Keep a quadcopter's landing leg from shaking out of its socket. The leg is a light press there already; this part is the lock, and it must go on and come off by hand.

Datum: the leg's axis at its cross hole. The leg is 8 mm outside and 4 mm inside. The hole, 1.9 mm wide and countersunk to 2.4 mm, goes through both walls, along y. A plastic hook, 6 mm wide along y, is open to the outside at x = 14.5 mm, 34.1 mm above the hole. Its saddle is 1.7 mm across, and the part can swing in it.

The part sees little force but constant vibration, rain and mud. It must not fall off when the leg flexes. We need 8,000 a year.

Hook and hole suit an open loop of spring wire: a bar hangs in the hook, two side wires reach down past the leg, and their ends turn in to the hole. Wire bends in one plane, four square corners and no tooling of its own. Stainless 301 stands the mud, and 1.5 mm wire fits both the 1.7 mm saddle and the 1.9 mm hole.

The length is 37 mm, the slant distance from saddle to hole. The side wires run 10.6 mm apart between centres, which clears the leg by 0.55 mm on each side.

The tips end 2.8 mm apart, so they pass through the wall and 0.6 mm into the bore. Each side wire is bent 1 degree further in than it sits, so the tips stay pressed into the leg. To ride over it, each spreads by 3.2 mm; with the bar bending too, that is about 710 MPa, which spring wire bears. Pointed tips slide over the leg and drop into the countersink.

CAD program (build123d, mm):

```python
"""Leg clip. An open loop of spring wire. Its bar lies in the plastic hook; swung in, its pointed tips ride over the round leg and spring into the hole.

Drawn upright, with the origin in the middle of the bar. In place the origin lies at x = 14.5 mm, 34.1 mm above the leg's cross hole, and the clip leans 23 degrees, its tips toward the leg.
The side wires are drawn parallel, as they sit; each is made with 1 degree more bend inward.
"""

from build123d import *

WIRE_D = 1.5
CLIP_HALF = 5.3
CLIP_L = 37
CLIP_R, CLIP_GAP, CLIP_POINT = 2.25, 2.8, 0.5

tip = CLIP_GAP / 2
with BuildPart() as clip:
    with BuildLine(Plane.YZ) as path:
        FilletPolyline((tip, -CLIP_L), (CLIP_HALF, -CLIP_L), (CLIP_HALF, 0), (-CLIP_HALF, 0), (-CLIP_HALF, -CLIP_L), (-tip, -CLIP_L), radius=CLIP_R)
    with BuildSketch(Plane((0, tip, -CLIP_L), z_dir=(0, 1, 0))):
        Circle(WIRE_D / 2)
    sweep(path=path.wire())
    chamfer([face.edge() for face in clip.faces().filter_by(GeomType.PLANE)], CLIP_POINT)

result = clip.part
```
